A 100 W servo motor stands shaft down over a cast aluminium deck and drives a belt beneath itself. The mount must hold it, let the belt be tensioned, and lead 22 W of heat into the deck, because the air under the cover is still and may be 45 °C outside.

Measure from the motor's axis, deck at z = 0. The belt runs along x. The pulley's flanges are Ø37 and end at z = 23.7; its hub, Ø16, goes up to z = 31.2 with set screws at z = 27.5. They must be reached from the -y side, on the bench: once the mount is in place, a second motor closes that side at y = -23.8, from z = 5 up. The motor's face stands at z = 38.

Motor: 40 mm square, pilot Ø30 × 2.5, flange 5 mm thick, two M4 × 12 screws on Ø46 across a diagonal. Deck: M4 threads at y = 45, x = -20, 0 and 20. Tensioning needs ±4 mm along x. The belt pulls about 46 N at peak. 600 a year.

Heat sets the shape. The wall between motor and deck is 62 × 16 mm of 6061, so 22 W costs 22 × 0.038 / (167 × 0.00099) = 5 K along its height. A 3 mm bracket of the same metal would cost 27 K.

The mount is a Z in side view: a top that reaches over the pulley, the wall, and a 5 mm toe with three slots for ±4 mm. It is milled from solid, which gives flat faces for heat paste at both ends.

The wall's inner face is at y = 23, 4.5 mm clear of the pulley's flange. Next to it the top is 12.5 mm thick, to carry the heat across, and stays 1.8 mm above the flange. From y = 8 to the free edge it is 8 mm, so a key reaches the set screws under it. Those 8 mm still give the M4 × 12 screws 7 mm of thread. The bore is 30.1 mm for the pilot.

The part in OpenSCAD (millimetres):

```openscad
// Motor mount. A thick wall between a foot and a top that reaches over the pulley; the top's thin half leaves the set screws free.

$fn = 96;
eps = 0.01;

CLEAR_4 = 4.5;
LEAD_IN = 0.5;
MOTOR_PILOT = 30;
MOTOR_CIRCLE = 46;
MOTOR_SCREW = 4;
PLATE_T = 5;
TENSION = 8;

// leads the motor's 22 W into the deck at 0.8 K/W, with heat paste on both faces
MOUNT_LENGTH = 62;
MOUNT_H = 38;
MOUNT_T = [8, 12.5];
MOUNT_PILOT = MOTOR_PILOT + 0.1;
MOUNT_CORNER = 4;

// from the motor's axis: edge of the top, its step, both faces of the wall, toe
edge = -21;
middle = 8;
inner = 23;
outer = 39;
toe = 51;
MOUNT_SLOTS = [for (x = [-20, 0, 20]) [x, 45]];

module hole(d, z0, z1) {
    translate([0, 0, z0 - eps])
        cylinder(d = d, h = z1 - z0 + 2 * eps);
}

// Chamfers the upper mouth of a bore that runs down from z.
module lead_in(d, z) {
    translate([0, 0, z - LEAD_IN])
        cylinder(r1 = d / 2, r2 = d / 2 + LEAD_IN + eps, h = LEAD_IN + eps);
}

module slot(length, d) {
    hull()
        for (x = [-length / 2, length / 2])
            translate([x, 0])
                circle(d = d);
}

module mount_plan() {
    translate([0, (edge + toe) / 2])
        offset(r = MOUNT_CORNER)
            square([MOUNT_LENGTH - 2 * MOUNT_CORNER, toe - edge - 2 * MOUNT_CORNER], center = true);
}

// Seen from the side: y to the right, z up.
module mount_profile() {
    polygon([
        [edge, MOUNT_H],
        [edge, MOUNT_H - MOUNT_T[0]],
        [middle, MOUNT_H - MOUNT_T[0]],
        [middle, MOUNT_H - MOUNT_T[1]],
        [inner, MOUNT_H - MOUNT_T[1]],
        [inner, 0],
        [toe, 0],
        [toe, PLATE_T],
        [outer, PLATE_T],
        [outer, MOUNT_H]
    ]);
}

module mount() {
    difference() {
        intersection() {
            linear_extrude(MOUNT_H)
                mount_plan();
            rotate([90, 0, 90])
                linear_extrude(MOUNT_LENGTH + 2, center = true)
                    mount_profile();
        }

        hole(MOUNT_PILOT, 0, MOUNT_H);
        lead_in(MOUNT_PILOT, MOUNT_H);

        for (angle = [-45, 135])
            rotate([0, 0, angle])
                translate([MOTOR_CIRCLE / 2, 0, 0])
                    hole(MOTOR_SCREW, 0, MOUNT_H);

        for (at = MOUNT_SLOTS)
            translate([at[0], at[1], -eps])
                linear_extrude(PLATE_T + 2 * eps)
                    slot(TENSION, CLEAR_4);
    }
}

mount();
```
